What it does: it stands on a satellite's lower deck and holds two panel sockets, where the harness parts when the shell is opened.

- Datum: deck top, midway between two M5 threaded inserts 90 mm apart.
- The shell wall is 113 mm outward of the inserts. Its window is 232 mm wide and starts 28 mm above the deck; a hand reaches in there to plug and unplug.
- Socket DC37: flange 69.3 mm, screws 63.5 mm apart, shell 54.8 mm.
- Socket 3W3 (coaxial): flange 39.2 mm, screws 33.3 mm apart, shell 24.7 mm.
- Both face the window, with at least 60 mm in front for plug and cable.
- Hand force on a plug: up to 150 N, in or out.
- Indoors, dry. Two a year.

A plain angle does this: 3 mm aluminium sheet, laser-cut with all its holes and bent once. The holes lie at least 10 mm from the bend, which leaves them true. Those for the sockets' screws are cut at 2.5 mm and tapped M3.

The upright is 140 mm wide and 80 mm high. Both sockets sit in one row 66 mm above the deck, which is 38 mm above the window's lower edge, so fingers get under the plugs. Side by side their flanges keep nearly 12 mm between them.

The upright stands 20 mm outward of the inserts. That leaves 93 mm to the wall, and the screw heads clear the bend.

The foot runs inward, away from the window, with its flat part 26 mm deep and the screws in its middle.

A push of 150 N at 66 mm bends the sheet at its root with 9,900 / (140 × 3² / 6) = 47 MPa, about a quarter of yield. No ribs are needed.

The model, in FreeCAD:

```python
"""Seam bracket. Stands on the lower deck, behind a window. All the harness that crosses the seam parts at its sockets. Drawn foot upward, with the origin on the satellite's axis: the deck's top is at z = 138, and the inserts are at y = -236."""

import FreeCAD as App
import Part
from FreeCAD import Vector
from math import cos, radians, sin, tan

CLEAR = {2.5: 2.9, 3: 3.4, 4: 4.5, 5: 5.5, 6: 6.6, 8: 9, 12: 13.5}
BEND_R = 4
SHEET_T = 3
DECK_Z = 138
SEAM_BRACKET_R = 256
SEAM_BRACKET = (140, 80, 26)
SEAM_SOCKETS, SEAM_BRACKET_BOLTS = {"DC37": (-24, 72), "3W3": (42, 72)}, [(-45, -236), (45, -236)]
D_SUB = {"DE9": (30.8, 25, 16.3), "DA15": (39.2, 33.3, 24.7), "3W3": (39.2, 33.3, 24.7), "DB25": (53, 47, 38.4), "DC37": (69.3, 63.5, 54.8)}


def window(width, height, u, v, depth, corner):
    box = Part.makeBox(width, depth, height, Vector(u - width / 2, -SEAM_BRACKET_R, v - height / 2))
    return box.makeFillet(corner, [e for e in box.Edges if e.BoundBox.YLength > depth / 2])


def set_back(angle, thickness):
    """From a bend's outer corner to where its radius begins."""
    return (BEND_R + thickness) * tan(radians(angle / 2))


def holes(points, d, depth, direction):
    return [Part.makeCylinder(d / 2, depth, point, direction) for point in points]


def jack_posts(shell):
    pitch = D_SUB[shell][1]
    return [(-pitch / 2, 0), (pitch / 2, 0)]


def socket_cutout(shell, at, depth):
    """The opening and the two tapped holes of a D-subminiature socket."""
    posts = [Vector(at[0] + u, -SEAM_BRACKET_R, at[1] + v) for u, v in jack_posts(shell)]
    return [window(D_SUB[shell][2] + 2, 11, *at, depth, 2.2)] + holes(posts, 3, depth, Vector(0, 1, 0))


width, height, foot = SEAM_BRACKET
back, half = set_back(90, SHEET_T), width / 2

# The bent sheet's section, at its -X end
axis = Vector(-half, -SEAM_BRACKET_R + back, DECK_Z - back)
outer_r = BEND_R + SHEET_T
bottom = DECK_Z - height - axis.z


def at_axis(y, z):
    return axis + Vector(0, y, z)


def bend(radius):
    middle = at_axis(-radius * cos(radians(45)), radius * sin(radians(45)))
    return Part.Arc(at_axis(-radius, 0), middle, at_axis(0, radius)).toShape()


section = Part.Wire([
    Part.makeLine(at_axis(-outer_r, bottom), at_axis(-outer_r, 0)),
    bend(outer_r),
    Part.makeLine(at_axis(0, outer_r), at_axis(foot, outer_r)),
    Part.makeLine(at_axis(foot, outer_r), at_axis(foot, BEND_R)),
    Part.makeLine(at_axis(foot, BEND_R), at_axis(0, BEND_R)),
    bend(BEND_R),
    Part.makeLine(at_axis(-BEND_R, 0), at_axis(-BEND_R, bottom)),
    Part.makeLine(at_axis(-BEND_R, bottom), at_axis(-outer_r, bottom)),
])
part = Part.Face(section).extrude(Vector(width, 0, 0))

bolts = [Vector(x, y, DECK_Z) for x, y in SEAM_BRACKET_BOLTS]
cutouts = holes(bolts, CLEAR[5], SHEET_T, Vector(0, 0, -1))
for shell, at in SEAM_SOCKETS.items():
    cutouts += socket_cutout(shell, at, SHEET_T)
for cutout in cutouts:
    part = part.cut(cutout)

result = part
Part.show(result)
```
